The operator's console needs a coloured field that sets its push buttons apart from the screen.

It lies on the flat front of the console's case, 378 wide and 3 mm thick. Measured from the case's lower edge, a handle ends at 42 and the screen begins at 156. Seven buttons go through strip and case, and the case will be drilled to your pattern. Six have heads 30 across. The seventh is an emergency stop on a yellow disc, 60 across and 1 thick; it belongs in the middle and must stand out. All fit 22 mm panel holes and clamp at most 6 mm in total. Wet gloves, wash-down, 20 a year.

Clamping length comes first: 6 mm less the case's 3 and the disc's 1 leaves 2 mm for the strip and every coat. A strip of 2 mm sheet takes all of that bare. Powder on its two faces, about 0.08 mm each, then brings the stack at the emergency stop to 6.16 mm, which is 0.16 too much. So the strip is cut from 1.5 mm sheet: that makes 5.66 mm coated, and leaves 0.34 mm for the case's paint and a film of sealant. The buttons themselves hold it, so it has no screws.

It measures 346 x 92 mm with 5 mm corners, which leaves 16 mm of case at each side and fits the 114 mm between handle and screen.

The emergency stop sits on the centre line, 12 mm above the strip's middle. The six others form one row 14 mm below the middle, three on each side. The closest are 36 mm apart, so 6 mm remain between their heads for a gloved finger. The yellow disc keeps about the same distance from its nearest neighbour.

Holes are 22.3 mm. The strip is laser-cut from 5052 aluminium, which stands wash-down, and powder coated blue.

The buttons' gaskets seal only against the face in front of them. Fitted dry, the strip and the yellow disc let water creep behind them and through the holes into the case. So each gets a ring of neutral-cure silicone on the back, round every hole, and the buttons are tightened while it is wet, which presses it to a thin film.

The model, in CadQuery:

```python
"""Button strip. Its origin is the middle of its back, 104 above the case's lower edge; heights below are from the floor, where that edge lies at 992."""

import cadquery as cq

BUTTON_HOLE = 22.3
BUTTON_STRIP, BUTTON_STRIP_Z, BUTTON_Z, CONSOLE_STOP_Z = (346, 92, 1.5), 1096, 1082, 1108  # thin enough for the emergency stop to clamp it coated
BUTTONS = {"Black button": (-152, -104, 116), "Red button": (-55, 80), "Blue button": (44,)}


def button_holes(z):
    """For the buttons of the console, in a sheet whose y = 0 lies at height z."""
    places = [(0, CONSOLE_STOP_Z)] + [(x, BUTTON_Z) for xs in BUTTONS.values() for x in xs]
    return [(x, height - z) for x, height in places]


result = (
    cq.Workplane("XY")
    .box(*BUTTON_STRIP, centered=(True, True, False))
    .edges("|Z")
    .fillet(5)
    .faces(">Z")
    .workplane(origin=(0, 0, BUTTON_STRIP[2]))
    .pushPoints(button_holes(BUTTON_STRIP_Z))
    .hole(BUTTON_HOLE)
)
```
